Two bladed discs in the middle of a turbomolecular pump's rotor compress the gas downward; at two a pump, 3,000 are needed a year. Measured up from its lower hub face, each is gripped by a 24.08 mm shaft seat, stands on the flat top of the disc below and carries the next one at 11.5 mm. Fixed blades fill the heights from 1 to 5.5 mm, outside a bore of 84 mm, and begin again at 12.5 mm; the surrounding rings have a bore of 152 mm; 1 mm must stay free on every side at 49,200 rpm, clockwise from above, and up to 90 °C.

At 150 mm across, the tips run at 386 m/s and 1 mm from the rings, so weight and strength decide the material: aluminium 7075-T6. The disc is turned, then its blades are milled on five axes.

The fixed blades leave room for a blade ring from 6.5 to 11.5 mm. It has 36 blades, 5 mm high, at 28°: flat and close, because this stage is there for compression more than for speed.

The blades start at a radius of 46 mm and are 0.8 mm thick. Their own pull at the root is 2,810 × 5,152² × (0.075² − 0.046²) / 2 = 131 MPa. Twist at speed adds to it. The gaps end in a round root of about 1.5 mm radius, which spreads the stress and admits a 3 mm cutter.

Below the blades only a 44 mm hub remains, clear of the fixed ring. The 24 mm bore gives 0.08 mm interference on the shaft, with a chamfer to lead it in.

CAD program (build123d, mm):

```python
"""Middle disc."""

import math
from build123d import *

TIP_D = 150
HUB_D = 44
GAP = 1
SEATS = {"drag": 25, "lower": 24.5, "middle": 24, "upper": 23.5, "inlet": 23}
ROTORS = {"lower": (3.5, 36, 23, 54, 0.8), "middle": (5, 36, 28, 46, 0.8), "upper": (7, 28, 34, 35, 0.9), "inlet": (15, 14, 42, 29, 0.8)}  # height, blades, slope, root radius, thickness at the tip
BLADE_TAPER = {"inlet": 1}  # the wide blades are so much thicker at the root, against their twist at speed
INLET_CROWN = 3  # the hub stands above its blades, clear of their pull, and keeps its grip on the top magnet rings
STATORS = {"lower": (3.5, 20, 18, 54), "middle": (4.5, 18, 22, 46), "upper": (6, 20, 33, 34)}  # height, blades in a half, slope, root radius
STAGES = ["lower", "lower", "middle", "middle", "upper", "upper"]  # under the inlet stage
STAGE_H = {kind: ROTORS[kind][0] + STATORS[kind][0] + 2 * GAP for kind in STATORS}
INLET_H = INLET_CROWN + ROTORS["inlet"][0] + STATORS[STAGES[-1]][0] + 2 * GAP
DRAG_Z = 91
DRAG_HUB_H = 8
STAGE_Z = [DRAG_Z + DRAG_HUB_H + sum(STAGE_H[kind] for kind in STAGES[:i]) for i in range(len(STAGES) + 1)]
SEAT_TOP = 175.5
RING_SEAT_Z = 181
OUTER_RING = (32, 24)
TIGHT = 0.1


def section(*points):
    """Half the section of a round piece: (r, z), (r, z, chamfer) or (r, z, -fillet)."""
    with BuildSketch() as half:
        Polygon(*[p[:2] for p in points], align=None)
        for r, z, size in (p for p in points if len(p) > 2):
            (chamfer if size > 0 else fillet)(half.vertices().sort_by_distance((r, z, 0))[0], abs(size))
    return Plane.XZ * half.face()


def disc_section(kind):
    height = ROTORS[kind][0]
    under = STATORS.get(kind, STATORS[STAGES[-1]])[0] + 2 * GAP
    top, hub, seat = under + height, HUB_D / 2, SEATS[kind] / 2
    crown = [(seat, top, 0.5)]
    if kind == "inlet":
        hub, step, bore = ROTORS[kind][3] - 1, RING_SEAT_Z - STAGE_Z[-1], (OUTER_RING[0] - TIGHT) / 2
        crown = [(hub, top), (hub, INLET_H, 0.3), (bore, INLET_H, 0.3), (bore, step), (bore - 3, step), (bore - 3, SEAT_TOP - STAGE_Z[-1]), (seat, SEAT_TOP - STAGE_Z[-1])]
    return section((seat, 0, 0.6), (hub, 0), (hub, under), (TIP_D / 2, under), (TIP_D / 2, top), *crown)


def blade_gap(kind):
    """The room between two blades, a vee with a round root: its place, with z along the slope, its outline and the root's radius."""
    height, blades, slope, root, thickness = ROTORS[kind]
    slope, half = math.radians(slope), math.pi / blades
    way = Vector(0, -math.cos(slope), math.sin(slope) * math.cos(half)).normalized()
    lean = math.atan(BLADE_TAPER.get(kind, 0) / (TIP_D - 2 * root))
    sine = math.sin(math.asin(math.sin(slope) * math.sin(half)) + lean)
    apex = (thickness * math.cos(lean) + TIP_D * math.sin(lean)) / 2 / sine
    flare = math.tan(math.asin(sine)) * (TIP_D / 2 + 5 - apex)
    middle = disc_section(kind).edges().sort_by(Axis.X)[-1].center().Z
    return Plane((0, 0, middle), x_dir=(1, 0, 0), z_dir=way), [(apex, 0), (TIP_D / 2 + 5, -flare), (TIP_D / 2 + 5, flare)], (root - apex) * sine / (1 - sine)


kind = "middle"

place, vee, radius = blade_gap(kind)
height, blades, slope = ROTORS[kind][:3]
with BuildPart() as gap:
    with BuildSketch(place) as outline:
        Polygon(*vee, align=None)
        fillet(outline.vertices().sort_by(Axis.X)[0], radius)
    extrude(amount=2 * height / math.sin(math.radians(slope)) + 10, both=True)
    with Locations(place.origin):
        Box(2 * TIP_D, 2 * TIP_D, height + 0.2, mode=Mode.INTERSECT)
with BuildPart() as disc:
    revolve(disc_section(kind), Axis.Z)
    with PolarLocations(0, blades):
        add(gap.part, mode=Mode.SUBTRACT)

result = disc.part
```
